A loading gantry runs on a roof frame above a tube store. Four equal uprights carry the roof; design the upright. Heights are from the top of the foot plate on which it stands.

1. The roof's mounting plate, 110 × 60 mm, closes the upright's top. Its underside is at 1,425.9 mm.
2. Horizontal rails, 50 mm square, meet two adjacent sides. Their centres are at 155, 1,020 and 1,247 mm on one side. On the other they are at 155 and 1,020 mm for two of the uprights, and at 155 and 855 mm for the other two.
3. Loads at the top of each: about 500 N down, and 400 N sideways when the gantry brakes hard.
4. Above its highest rails, the upright should bend less than 1 mm.
5. Workshop use. 240 a year.

Sideways braking sets the section, since the weight is small. Square tube is equally stiff both ways and gives the rails flat faces to weld to. At 50 mm it matches their width, so the rails are sawn square and butt against it. Its faces are flat for only 41 mm between the rounded corners, so along both sides of each rail the weld must fill a groove up to 4.5 mm deep.

The worst place is above the rail at 855 mm, where 1,425.9 − 880 = 546 mm stand free. With 400 N at the top, a 50 × 50 × 3 mm tube (199,400 mm⁴ with its rounded corners) bends by 400 × 546³ / (3 × 210,000 × 199,400) = 0.5 mm, at 27 MPa.

The leg is sawn square at both ends from stock S235 tube, 1,425.9 mm long, and has no holes. Foot plate and mounting plate close the ends when welded. Because no cut or hole depends on the rail heights, one piece serves all four corners.

CAD program (FreeCAD, mm):

```python
"""Stand leg."""

import FreeCAD as App
import Part
from FreeCAD import Vector

T10 = 9.53
TUBE_CORNER = 1.5
LEG = 50
LEG_WALL = 3
LEG_LOW = 95
ROOF_Z = 1540
LEG_TOP = ROOF_Z - 2 * T10


def prism(side, radius, length):
    """A square bar up from z = 0, centred on the Z axis, with rounded corners."""
    bar = Part.makeBox(side, side, length, Vector(-side / 2, -side / 2, 0))
    corners = [e for e in bar.Edges if e.BoundBox.ZLength > length / 2]
    return bar.makeFillet(radius, corners)


def box_tube(side, wall, length):
    outside = prism(side, TUBE_CORNER * wall, length)
    inside = prism(side - 2 * wall, wall / 2, length)
    return outside.cut(inside)


length = LEG_TOP - LEG_LOW

result = box_tube(LEG, LEG_WALL, length)
Part.show(result)
```
